Supply current enters each pole of a 63 A switch at a cable clamp and must reach the overload strip deeper inside. Design the conductor between them. Measure x up from the pole's mid-height, y out from its back, z from its mid-plane.

The clamp surrounds the conductor from x 26 to 36 and is 10 mm wide inside. Its M5 screw, tightened to 2 N m, presses on the face at y 30.4; the cable bears on the opposite face. The case slot there is 8.2 mm wide, from y 28.25 to 30.5, and ends at x 38.2.

The overload strip, 11.5 mm wide, lies against a face at x 22.3 from y 7.5 to 13. Pulling the cable must not shift it. Both case halves have grooves 1.96 mm wide, centred on x 23.3, from y 7.52 to 24.48, between z 6.1 and 7.6 each side.

Dry air, -5 to 40 °C; 200,000 a year.

This conductor also anchors the overload trip: if its inner end moves, the trip setting moves too. So I make it an L with a wide leg that both case halves grip.

It is stamped from 2 mm copper strip, bent once and tinned for the cable joint. The outer limb is 8 mm wide, which leaves 1 mm each side inside the clamp. It carries 63 A / 16 mm² = 3.9 A/mm².

The leg widens to 15 mm, so its edges enter each groove by 1.4 mm. At 2 mm thick it is 0.04 mm oversize for the grooves, but that does not assure a grip: the strip and the moulded grooves each vary by about 0.05 mm, so the leg can be 0.06 mm loose or 0.14 mm tight. A loose leg lets the trip setting move. So each side of the leg has two pips on the x 22.3 face, at y 9.5 and y 23, and a bump on the foot. All are 0.15 mm high, and rounded to slide into the groove. The stamping tool coins the pips and cuts the bumps. Over the pips the leg is 2.15 mm thick, in a groove of 1.96 mm. That is 0.19 mm oversize, give or take 0.1 mm, so they bite 0.09 to 0.29 mm into the nylon and press the leg against the plain wall that takes the cable's pull. Over the bumps it is 17.15 mm long, in a groove of 16.96 mm: the same 0.19 mm, which takes up the play along y. The pull also tips the foot toward mid-height, with 4.9 / 15 = 0.33 of its force: a pull of 100 N puts 16 N on the lower pip in each half. At the smallest bite this pip bears on 1 x 0.63 mm, which makes 25 MPa, and glass-filled nylon bears about 100 MPa. The pips begin at z 6.4, clear of the overload strip's edge at z 5.75. Its flat face gives the overload strip a full 11.5 mm wide seat.

The wide part stops at y 24.5, about 2 mm short of the bend. Only the 8 mm limb is bent, and the leg stays flat for the grooves. The inside bend radius is 1.6 mm.

The part in build123d (millimetres):

```python
"""Line strap."""

from build123d import *

DRAFT = 0.75  # of moulded walls
POLE = 17.8
POLE_SKIN = 1.3
ROOM = POLE / 2 - POLE_SKIN
STRAP_TOP = 30.4
STRAP_T = 2
STRAP_W = 8
STRAP_END = 38
STRAP_MID = STRAP_TOP - STRAP_T / 2
LEG_U = 23.3
LEG_FOOT = 7.5
LEG_TOP = 24.5
LEG_EDGE = ROOM - 0.1
PIP_H, PIP_R, PIP_L = 0.15, 0.6, 1  # rounded pips and foot bumps bite into the case grooves
PIP_V, PIP_Z = (9.5, 23), 6.8  # inside the grooves, clear of the overload strip
LINE_PATH = [(STRAP_END, STRAP_MID), (LEG_U, STRAP_MID), (LEG_U, LEG_FOOT)]


def outline(points):
    """A face from its corners; a third number rounds that corner."""
    if sum(a[0] * b[1] - b[0] * a[1] for a, b in zip(points, points[1:] + points[:1])) < 0:
        points = points[::-1]
    with BuildSketch() as face:
        Polygon(*[p[:2] for p in points], align=None)
        for x, y, *radius in points:
            if radius:
                fillet(face.vertices().sort_by_distance((x, y, 0))[0], radius[0])
    return face.sketch


def rect(x0, x1, y0, y1, *r):
    return [(x0, y0, *r), (x1, y0, *r), (x1, y1, *r), (x0, y1, *r)]


def prism(face, start, end, taper=DRAFT):
    """A face or outline extruded from z = start to end, and drafted toward end."""
    with BuildPart() as body:
        extrude(outline(face) if isinstance(face, list) else face, abs(end - start), dir=(0, 0, 1))
        if taper:
            draft(body.faces() - body.faces().filter_by(Plane.XY), Plane.XY, taper)
    return (body.part.mirror(Plane.XY) if end < start else body.part).moved(Pos(0, 0, start))


def strip(path, t, r, width, plane=Plane.XY):
    """Sheet bent along its middle line, with inside radius r."""
    with BuildPart() as sheet:
        with BuildSketch(plane):
            with BuildLine():
                FilletPolyline(*path, radius=r + t / 2)
            trace(line_width=t)
        extrude(amount=width / 2, both=True)
    return sheet.part


with BuildPart() as strap:
    add(strip(LINE_PATH, STRAP_T, 0.8 * STRAP_T, STRAP_W))
    add(prism(rect(LEG_U - STRAP_T / 2, LEG_U + STRAP_T / 2, LEG_FOOT, LEG_TOP), -LEG_EDGE, LEG_EDGE, 0))
    for z in (-PIP_Z, PIP_Z):
        with Locations((LEG_U, LEG_FOOT - PIP_H + PIP_R, z)):
            Cylinder(PIP_R, STRAP_T, rotation=(0, 90, 0))  # foot bump
        with Locations(*[(LEG_U - STRAP_T / 2 - PIP_H + PIP_R, v, z) for v in PIP_V]):
            Cylinder(PIP_R, PIP_L, rotation=(90, 0, 0))  # pips press the leg against the wall that takes the cable's pull

result = strap.part
```
